Stones, roots and feet must be kept off a mower's main blades, which sweep a 120 mm radius, while grass still reaches them from the front; the shield moves with the deck, and 30,000 a year are needed. From the disc's axis and the blade plane, x to the tail, the motor's carrier offers a flat face 30 mm up with six M4 holes on a 40 mm circle, every second one filled by an 8 mm screw head and the rearmost one free, and with the scar of its moulding gate at (0, 16), and a 19 mm hub turns in the middle, whose set screw faces forward 22 mm up and must stay reachable. A second cutter sweeps 49 mm round (10, 176), fixed parts limit the radius to 127 mm, and the drive wheels can push the rim against an obstacle with 55 N.

I make a shallow bell whose rim, at 125.5 mm radius, ends 4 mm below the blades. In front the rim becomes a comb: 7 mm slots at 13 mm pitch let grass in between teeth 15 mm high.

One tooth may take the whole 55 N at its tip. The worst section is 7 mm up, where it is 2.5 mm thick and 6.3 wide: 55 x 7 / (6.3 x 2.5² / 6) = 59 MPa. Unfilled polypropylene would yield, so I use the 30% glass grade, and above the blades the rim thickens to 3.8 mm at the teeth's roots. The thickening is all on the inside, so the outer radius stays free of fixed parts.

Toward the second cutter the rim is cut back flat and notched. A 27 mm hole clears the hub, a 7 mm hole at its edge clears the gate's scar, three holes clear the motor's screw heads, and a slot in the sloping roof lets a straight driver reach the set screw. The core's blades form the comb, so moulding needs no slides.

CAD program (CadQuery, mm):

```python
"""Deck shield. Its rim stands outside the blades' tips and ends below them: it is a comb in front, where grass comes in, and makes way for the second cutter.

The origin lies on the disc's axis, 40 below the blade plane; x points to the tail and z up.
"""

import math
import cadquery as cq

WALL = 2.5
DRAFT = 1
M4_CLEAR = 4.5
CUT_Z = 40
SHIELD_R, SHIELD_LOW, SHIELD_FLAT, SHIELD_SLOT, SHIELD_PITCH = 125.5, CUT_Z - 4, 121.5, 7, 13
SHIELD_TOP = ((40, 70), (SHIELD_R - 1.3, 59))
SHIELD_WALL, TOOTH_H, TOOTH_ROOT = 3, 15, 3.8  # the shield's roof; height of the comb's teeth, and their thickness at the root
HUB_BOSS_D = 19
CUP_Z = SHIELD_TOP[0][1]
CUTTER_PCD = 40
CUP_GATE = (0, 16)


def prism(x0, x1, y0, y1, z0, z1, draft=DRAFT, inset=0.0):
    """The rectangle at z0, narrowing by the draft toward z1."""
    length, width = x1 - x0 - 2 * inset, y1 - y0 - 2 * inset
    lean = (z1 - z0) * math.tan(math.radians(draft))
    return (
        cq.Workplane("XY", origin=((x0 + x1) / 2, (y0 + y1) / 2, z0))
        .rect(length, width)
        .workplane(offset=z1 - z0)
        .rect(length - 2 * lean, width - 2 * lean)
        .loft(ruled=True)
    )


def arc_ends(before, corner, after, radius):
    """Where an arc of this radius touches the two sides of a corner."""
    before, corner, after = cq.Vector(*before), cq.Vector(*corner), cq.Vector(*after)
    back, ahead = (before - corner).normalized(), (after - corner).normalized()
    reach = radius / math.tan(back.getAngle(ahead) / 2)
    return [(p.x, p.y) for p in (corner + back * reach, corner + ahead * reach)]


def turned(points, shoulder):
    """A round piece from half its section, as points (radius, z); the shoulder is the radius between rim and roof."""
    *rim, edge, roof, top = points
    a, b = arc_ends(rim[-1], edge, roof, shoulder)
    c, d = arc_ends(edge, roof, top, 10)
    profile = cq.Workplane("XZ").moveTo(*rim[0])
    for point in rim[1:]:
        profile = profile.lineTo(*point)
    return (
        profile.lineTo(*a)
        .tangentArcPoint(b, relative=False)
        .lineTo(*c)
        .tangentArcPoint(d, relative=False)
        .lineTo(*top)
        .close()
        .revolve(360, (0, 0, 0), (0, 1, 0))
    )


def shield_height(radius):
    (r0, z0), (r1, z1) = SHIELD_TOP
    return z0 + (z1 - z0) * (radius - r0) / (r1 - r0)


def shield_form():
    (r0, z0), (r1, z1) = SHIELD_TOP
    return turned([(0, SHIELD_LOW), (SHIELD_R, SHIELD_LOW), (r1, z1), (r0, z0), (0, z0)], 5)


def shield_room():
    """Above the blades the rim thickens toward the roots of the teeth, so that the wheels' push doesn't bend a tooth into the blades."""
    (r0, z0), (r1, z1) = SHIELD_TOP
    inside = lambda z, wall: (SHIELD_R - wall + (r1 - SHIELD_R) * (z - SHIELD_LOW) / (z1 - SHIELD_LOW), z)
    rim = [inside(SHIELD_LOW - 1, WALL), inside(CUT_Z + 3, WALL), inside(SHIELD_LOW + TOOTH_H - 1, TOOTH_ROOT)]
    corner = r1 - TOOTH_ROOT
    return turned([(0, SHIELD_LOW - 1), *rim, (corner, shield_height(corner) - SHIELD_WALL), (r0, z0 - SHIELD_WALL), (0, z0 - SHIELD_WALL)], WALL)


shield = shield_form().cut(shield_room())

for k in range(-8, 9):
    y = k * SHIELD_PITCH
    shield = shield.cut(prism(-140, -50, y - SHIELD_SLOT / 2, y + SHIELD_SLOT / 2, SHIELD_LOW - 1, SHIELD_LOW + TOOTH_H))

shield = shield.cut(prism(-60, 60, SHIELD_FLAT, 140, SHIELD_LOW - 1, CUP_Z, 0.55, -0.3))
shield = shield.cut(prism(-28, 28, 112, 140, SHIELD_LOW - 1, SHIELD_TOP[1][1] - SHIELD_WALL))

# a straight driver reaches the hub's set screw through this slot
driver_slot = (
    cq.Workplane("XY", origin=((-114 - 63) / 2, 0, SHIELD_LOW + 16))
    .rect(114 - 63, 4)
    .extrude(CUP_Z - SHIELD_LOW - 16)
    .edges("|Z")
    .fillet(1.92)
)
shield = shield.cut(driver_slot)

shield = (
    shield.copyWorkplane(cq.Workplane("XY", origin=(0, 0, CUP_Z)))
    .pushPoints([(0, 0)])
    .hole(HUB_BOSS_D + 8)
    .pushPoints([CUP_GATE])
    .hole(7)
    .polarArray(CUTTER_PCD / 2, 0, 360, 3)
    .hole(M4_CLEAR)
    .polarArray(CUTTER_PCD / 2, 60, 360, 3)
    .hole(8.6)
)

result = shield
```
